Needed at 250,000 a year, this part joins two anodised aluminium module frames electrically by cutting their 0.015 mm skin at two points each, as a clamp presses them down with 5 kN a side. It wraps a bare aluminium body, 45 mm long, that carries most of the fault current; from the centre of the body's top face, its wings reach ±16.5 mm, with 1.5 mm top corners, and are 4.5 ±0.1 mm thick and flat beneath from ±6.85 to ±13.5 mm, thinning to 3.8 mm at the tips, while its centre hangs down between them, 12.7 mm wide. A 7.94 mm bolt passes through the middle under a 19 mm washer, the frames begin at ±6.35 mm, and no more than 13 mm of either may be covered. It goes on by hand from the body's end and works outdoors.

The teeth must be harder than the frames and must not rust, which points to 304 stainless. A progressive die makes the whole part from 0.4 mm strip: a top, two walls and two inturned flanges, with 0.8 mm inside bends.

Each tooth is a pierced collar, 2.4 mm outside, 2 mm inside and 0.5 mm proud. If two carried the whole 5 kN, each rim of 1.4 mm² would see about 1,800 MPa. The frame gives way well before that, so the teeth cut the skin and sink until the flange bears too; a test must show that the rims don't crush first. They sit at ±10.25 mm, under the flat of the wing, so the body backs them.

Inside height is 4.7 mm. The 0.2 mm of play lets the cap slide on, and the flanges spring shut under load. Held to ±0.1 mm, it is never smaller than the thickest wing. The 14 mm mouth clears the body's centre, and the 35.6 mm width covers 11.45 mm of each frame. The bolt, through an 8.4 mm hole, keeps the cap in place. It is passivated but not tumbled, so the rims stay sharp.

The model, in CadQuery:

```python
"""Bonding cap. Origin under the top, where it lies on the body."""

import cadquery as cq

BOLT_HOLE = 8.4         # clearance in cap and body
CAP_L = 42.5
CAP_W = 35.6
CAP_H = 5.5
CAP_T = 0.4
BEND_R = 0.8
CAP_MOUTH = 14          # between the inturned flanges
TOOTH_HOLE = 2          # each tooth is a pierced collar
TOOTH_H = 0.5
TOOTH_ALONG = 19.5
TOOTH_ACROSS = 20.5

underside = CAP_T - CAP_H
middle = cq.Workplane("XY", origin=(0, 0, underside + CAP_H / 2))
inside = (
    middle.box(CAP_L, CAP_W - 2 * CAP_T, CAP_H - 2 * CAP_T)
    .edges("|X").fillet(BEND_R)
)
mouth = cq.Workplane("XY", origin=(0, 0, underside)).box(CAP_L, CAP_MOUTH, CAP_H)
cap = (
    middle.box(CAP_L, CAP_W, CAP_H)
    .edges("|X").fillet(BEND_R + CAP_T)
    .cut(inside)
    .cut(mouth)
    .faces(">Z").workplane(origin=(0, 0, 0))
    .hole(BOLT_HOLE)
)

tooth_ends = (
    cq.Workplane("XY", origin=(0, 0, underside - TOOTH_H))
    .rarray(TOOTH_ALONG, TOOTH_ACROSS, 2, 2)
)
teeth = tooth_ends.circle((TOOTH_HOLE + CAP_T) / 2).extrude(TOOTH_H)
tooth_holes = tooth_ends.circle(TOOTH_HOLE / 2).extrude(TOOTH_H + CAP_T)

result = cap.union(teeth).cut(tooth_holes)
```
